Wrist cables run along a robot's forearm axis inside a thin steel liner. The liner turns with the forearm; its rear end needs a support that stays with the elbow.

Measured from the forearm axis, seen from behind:
- Liner: 24 mm outside, turning ±180° at up to 41 rpm. It ends 4.5 mm behind the mounting plane.
- A drive tube of 26 mm bore spins round the liner at about 2,000 rpm, and ends 1.5 mm in front of that plane. The two must never touch.
- Mounting: three hexagon pillars with tapped M4 ends at (34, -22), (0, 38) and (-46, -37) mm. The M4 studs of further pillars screw into them from behind and clamp the piece.
- A 14 mm motor shaft pokes 2 mm through the plane at (-52, 0), and can shift 3 mm toward the axis.
- A split grommet, 6 mm long, sold for a 24 mm hole and 24.7 mm outside before it is pressed in, must keep the cables off the liner's sharp end.
- No grease; 300 a year.

The liner turns slowly in this piece without grease, which acetal does well against steel. I mill it from plate, boss first.

The bore is 24.4 mm, so the liner can move 0.2 mm in it, and the 4.5 mm holes let the piece itself sit 0.25 mm off on its M4 studs. Together that is 0.45 mm off centre, while the drive tube leaves the liner 1 mm. They stay apart.

The plate is only 3 mm thick, because the pillars clamp it from both sides. Its outline is the triangle of the three pillars with 7 mm round each, which passes well clear of the motor's shaft. The front is flat, since the drive tube spins 1.5 mm from it.

All the length goes to the rear: a 34 mm boss, 12 mm long in all. The liner fills the first 4.5 mm of the bore and the grommet the last 6 mm, with 1.5 mm between them, so the cables bend over rubber and not over the tube's edge.

CAD program (FreeCAD, mm):

```python
"""Liner steady. Carries the liner's rear end, clear of the drive tube that spins round it, and the grommet that keeps the wires off that end."""

import FreeCAD as App
import Part
from FreeCAD import Vector

CLEARANCE = {3: 3.4, 4: 4.5, 5: 5.5, 6: 6.6, 8: 9, 10: 11, 12: 13.5}

STEADY_THICK = 3
STEADY_BOSS = (34, 12)
PILLARS = [(34, -22), (0, 38), (-46, -37)]
PILLAR_D = 4
LINER_OUT = 24
STEADY_BORE = LINER_OUT + 0.4


def rod(diameter, low, high, at=(0, 0)):
    return Part.makeCylinder(diameter / 2, high - low, Vector(at[0], at[1], low))


def steady_outline():
    points = [Vector(x, y, 0) for x, y in PILLARS]
    rim = Part.Face(Part.makePolygon(points + points[:1]))
    return rim.makeOffset2D(7)


steady = steady_outline().extrude(Vector(0, 0, STEADY_THICK))
steady = steady.fuse(rod(STEADY_BOSS[0], 0, STEADY_BOSS[1])).removeSplitter()
steady = steady.cut(rod(STEADY_BORE, 0, STEADY_BOSS[1]))
for point in PILLARS:
    steady = steady.cut(rod(CLEARANCE[PILLAR_D], 0, STEADY_THICK, at=point))

result = steady
Part.show(result)
```
